- Takes the two screws at one end of a servo, which is mounted through a window in a 2 mm aluminium sheet.
- Screws: M4 with a locking patch, 10 mm apart, coming through the servo's ear and the sheet. They reach 5.5 mm beyond the sheet.
- The servo's body stands 4.5 mm from the line through the screws, on one side.
- A moving block passes 12.5 mm above the sheet.
- Load: the servo stalls at 3.2 N m, and its two ends are 49.5 mm apart, so about 32 N sideways per screw, with vibration.
- There is no room to hold loose nuts with a spanner.
- Outdoors on a spraying drone; 240 a year.

Two millimetres of sheet holds fewer than three turns of an M4 thread, and loose nuts can't be held here. One small plate with both threads solves this: each screw keeps the plate from turning while the other is tightened.

It is laser-cut from 5 mm 6061 and tapped M4 at 10 mm spacing. Five millimetres gives about seven turns, ample for 32 N, and lets the screws come right through. The patch on each screw grips in the thread and keeps vibration from loosening it. The plate is 8 mm wide, so its edge lies 4 mm from the screws and 0.5 mm clear of the servo's body. It is 18 mm long, which leaves 4 mm beyond each hole centre. Corners are rounded to 2 mm.

The model, in build123d:

```python
"""Nut plate."""

from build123d import *

def four(x, y, about=0):
    return [(about + sx * x, sy * y) for sx in (1, -1) for sy in (1, -1)]


SERVO_EARS = four(24.75, 5, 10.1)
NUT_PLATE = (8, 18, 5)  # takes two screws of a servo's ear


def holes(points, d):
    """Takes round holes out of the sketch in hand."""
    with Locations(*points):
        Circle(d / 2, mode=Mode.SUBTRACT)


NUT_PLATE_HOLES = [(0, y) for _, y in SERVO_EARS[:2]]

with BuildPart() as part:
    with BuildSketch():
        RectangleRounded(*NUT_PLATE[:2], 2)
        holes(NUT_PLATE_HOLES, 4)
    extrude(amount=NUT_PLATE[2])

result = part.part
```
